- Keeps hands out of a lifting mast from the driver's side, while the driver still sees the forks through it.
- Datum: the front face of two mast cross plates, on the truck's centre line; heights from the floor.
- The cross plates are 20 mm thick, with undersides at 905 and 1470 mm.
- Each has two M6 threads in its front edge, 190 mm either side of centre, at 915 and 1480 mm.
- Crossbars move up and down 85 mm behind the datum and reach 280 mm either side.
- Uprights move with them, 83.5 mm behind the datum and from 280 to 330 mm either side. Fixed uprights stand level with these, from 333 to 383 mm. Below the brackets, the space between datum and uprights is open at the sides.
- Steel brackets stand 5 mm ahead of the datum, above 1460 mm and more than 275 mm from centre.
- Knocks from people and tools; 5 to 40 °C.
- Quantity: 200 a year.

It must be clear and must not shatter, which points to polycarbonate; acrylic is as clear but cracks when struck. A wire mesh would survive too, but blurs the view of the forks.

The sheet is 4 mm thick, which leaves 1 mm to the brackets. From the front it measures 700 x 595 mm. That covers the moving crossbars with 70 mm to spare on each side and the moving uprights with 20 mm, and laps 5 mm beyond both cross plates.

A flat sheet would guard only from straight ahead: it leaves a gap of 83.5 mm at each side, through which a hand can reach round its edge to the moving uprights. So a wing is bent back along each side. It is 541 mm high and fits between the cross plates with 2 mm to spare at each end. It ends 81.5 mm behind the datum, which leaves 2 mm to the fixed upright, too little for a finger. Its inner face is 346 mm from centre, 16 mm clear of the moving upright's path. That is also 13 mm outside the fixed upright's inner edge, so the wing still closes the side when a hand bends it in by 10 mm. The screen goes in from the front, before the brackets.

Polycarbonate grows more than steel: over the 565 mm between screw rows, about 0.9 mm for 30 K. The holes are therefore 7 mm for M6 screws, so the sheet can move instead of cracking at a hole. Outline and holes are routed in one set-up on a vacuum table, which needs no tool of its own. The flat blank is about 850 x 595 mm. The wings are then bent along a heated line to an inside radius of 12 mm, three times the thickness, because a sharper bend strains the sheet and invites cracks. A notch above and below each wing keeps the bend clear of the laps. The corners have a 12 mm radius, so none is left sharp at hand height; on the wings it also clears the welds between cross plates and uprights.

CAD program (build123d, mm):

```python
"""Mast screen."""

from build123d import *

PLATE_T = 20
BRIDGE_ZS = (905, 1470)
SCREEN_T, SCREEN_HALF, SCREEN_SCREW_X = 4, 350, 190
WING_BACK, WING_GAP, WING_BEND = 81.5, 2, 12  # rear edge, play to each cross plate, inside radius
LAP_HALF, CORNER, NOTCH_CORNER = 326, 12, 4  # the laps over the cross plates end short of the bends
CUT, KEEP = Mode.SUBTRACT, Mode.INTERSECT
FOOTED = (Align.CENTER, Align.CENTER, Align.MIN)


def plan(z=0):
    """Sketch plane (x, y), facing up."""
    return Plane.XY.offset(z)


def front(y=0):
    """Sketch plane (x, z), facing the nose."""
    return Plane.XZ.offset(-y)


def mirrored(corners):
    """The right half of an outline or pattern, followed by its left half."""
    return [*corners, *[(-c[0], *c[1:]) for c in reversed(corners) if c[0]]]


def outline(plane, corners):
    """A polygon; a third number rounds that corner."""
    with BuildSketch(plane) as sketch:
        turning = sum(a[0] * b[1] - a[1] * b[0] for a, b in zip(corners, [*corners[1:], corners[0]]))
        Polygon(*[c[:2] for c in (corners if turning > 0 else corners[::-1])], align=None)
        for u, v, radius in (c for c in corners if len(c) == 3 and c[2]):
            fillet(sketch.vertices().sort_by_distance((u, v, 0))[0], radius)
    return sketch.sketch


def rounds(plane, spots, diameter, height, mode=Mode.ADD):
    """Round bosses that stand on a plane."""
    with Locations(plane), Locations(*spots):
        Cylinder(diameter / 2, height, align=FOOTED, mode=mode)


SCREEN_SCREWS = mirrored([(SCREEN_SCREW_X, z + PLATE_T / 2) for z in BRIDGE_ZS])

SCREEN_ZS = (BRIDGE_ZS[0] - 5, BRIDGE_ZS[1] + PLATE_T + 5)
WING_ZS = (BRIDGE_ZS[0] + PLATE_T + WING_GAP, BRIDGE_ZS[1] - WING_GAP)
WING_INSIDE = SCREEN_HALF - SCREEN_T

# The bent sheet seen from above, and its trim line seen from the nose, which runs wide of the wings
SECTION = mirrored([(WING_INSIDE, 0, WING_BEND), (WING_INSIDE, WING_BACK), (SCREEN_HALF, WING_BACK), (SCREEN_HALF, -SCREEN_T, WING_BEND + SCREEN_T)])
TRIM = mirrored([(LAP_HALF, SCREEN_ZS[0], CORNER), (LAP_HALF, WING_ZS[0], NOTCH_CORNER), (SCREEN_HALF + 10, WING_ZS[0]),
                 (SCREEN_HALF + 10, WING_ZS[1]), (LAP_HALF, WING_ZS[1], NOTCH_CORNER), (LAP_HALF, SCREEN_ZS[1], CORNER)])

with BuildPart() as screen:
    extrude(outline(plan(), SECTION), 2 * BRIDGE_ZS[1])
    extrude(outline(front(), TRIM), 100, both=True, mode=KEEP)
    fillet(screen.edges().filter_by(Axis.X).group_by(Axis.Y)[-1], CORNER)  # the wings' rear corners
    rounds(front(), SCREEN_SCREWS, 7, SCREEN_T, CUT)

result = screen.part
```
